- Job: carries both driven wheels of a small snow rover and turns them together. Lengths are from the shaft's middle.
- Bearings: two, 17 × 35 × 10 mm, with their inner faces at 150 mm each side. The shaft locates them endwise.
- Wheels: hubs of 17 mm bore, 30 mm wide, centred at 240 mm each side, each driven by a 5 × 5 × 28 key. An M6 screw in the middle of each hub, opposite its key, presses on the shaft to hold the wheel on. The wheels come off in the field.
- Drive: a chain-wheel carrier of 20 mm bore, from 82.5 to 114.5 mm on the left, on a 6 × 6 × 28 key.
- Key angles: carrier and right wheel in line; left wheel 90° on, counter-clockwise seen from the left end.
- Load: 56 N m peak, possibly all into one wheel; 660 N chain pull; 59 N of weight per wheel.
- Hub caps close the ends at 258 mm.
- Snow and melt water, −40 °C. One a year.

The shaft works wet and uncoated, so I turn it from stainless 303, 512 mm long. The middle is 19.98 mm, and the carrier slips over it. At 150 mm each side it steps down, and the shoulders locate the bearings.

Each bearing seat is ground to 17.01 mm for 12 mm. Beyond it the shaft is 16.98 mm, so a bearing slides along freely and grips only on its seat. The hubs slide on the same 16.98 mm.

The worst section is the inner end of a wheel's keyseat, which is 3 mm deep. Counted as a 14 mm round, it sees 16 × 56,000 / (π × 14³) = 104 MPa in shear. That is acceptable for an occasional peak.

A groove 6 mm wide and 0.7 mm deep at 240 mm takes the tip of each M6 screw. It holds the wheel endwise, and any burr from the screw stays below the surface, so the hub still comes off.

The part in CadQuery (millimetres):

```python
"""Front shaft. Its shoulders bear on the inner rings of its bearings; the hubs' keys set the six spokes of the left wheel midway between those of the right."""

import cadquery as cq

TRACK = 480
FRONT_STAGGER = 30  # the left wheel's spokes are half of their 60° spacing on
PLATE_T = 3
SHAFT_BEARING = (17, 22.8, 35, 10)  # 6003: bore, inner ring, outside, width
JOURNAL_GRIP, SLIP = 0.01, 0.02  # over an inner ring's bore, and under the bore of what slides on
CROSS_SCREW_ANGLE = 30
LOCK_GROOVE_W, LOCK_GROOVE_DEPTH = 6, 0.7  # takes the cross screw's tip
HUB_KEY_ANGLE = CROSS_SCREW_ANGLE + 180
POST_X = 176
POST_T = 26
SHAFT_D = 20
AXLE_END = 256
AXLE_CHAMFER = 1
JOURNAL_L = 12
CHAIN_X = 84
CARRIER_L = 32
KEY_L, KEYS = 28, {15: (5, 3, 9.8), 17: (5, 3, 10.8), 20: (6, 3.5, 12.8)}  # DIN 6885 by shaft: wide, sunk, reach of the keyway
KEY_X = CHAIN_X - PLATE_T / 2 + CARRIER_L / 2
SHAFT_SHOULDER = POST_X - POST_T


def keyseat(d, z, length=KEY_L, angle=0):
    """The cutter of a keyseat, on the side of a shaft that lies at that angle from +x."""
    wide, sunk, _ = KEYS[d]
    return (
        cq.Workplane("YZ")
        .workplane(offset=d / 2 - sunk)
        .center(0, z)
        .slot2D(length, wide, 90)
        .extrude(d / 2)
        .rotate((0, 0, 0), (0, 0, 1), angle)
    )


def axle_end(bore):
    """Half section of the end that carries a hub, with the groove for its cross screw."""
    radius, near, far = (bore - SLIP) / 2, (TRACK - LOCK_GROOVE_W) / 2, (TRACK + LOCK_GROOVE_W) / 2
    return [(radius, near), (radius - LOCK_GROOVE_DEPTH, near), (radius - LOCK_GROOVE_DEPTH, far), (radius, far),
            (radius, AXLE_END - AXLE_CHAMFER), (radius - AXLE_CHAMFER, AXLE_END), (0, AXLE_END)]


HUB_KEYSEATS = [(-TRACK / 2, 0), (TRACK / 2, FRONT_STAGGER + 2 * HUB_KEY_ANGLE - 360)]  # along the shaft, angle

bore, middle = SHAFT_BEARING[0], (SHAFT_D - SLIP) / 2
journal, step = (bore + JOURNAL_GRIP) / 2, SHAFT_SHOULDER + JOURNAL_L
half = [(middle, SHAFT_SHOULDER), (journal, SHAFT_SHOULDER), (journal, step), ((bore - SLIP) / 2, step), *axle_end(bore)]
shaft = (
    cq.Workplane("XZ")
    .polyline([(r, -z) for r, z in half[::-1]] + half)
    .close()
    .revolve(360, (0, 0), (0, 1))
)
for d, z, angle in ((SHAFT_D, KEY_X, 0), *[(bore, *seat) for seat in HUB_KEYSEATS]):
    shaft = shaft.cut(keyseat(d, z, angle=angle))

result = shaft
```
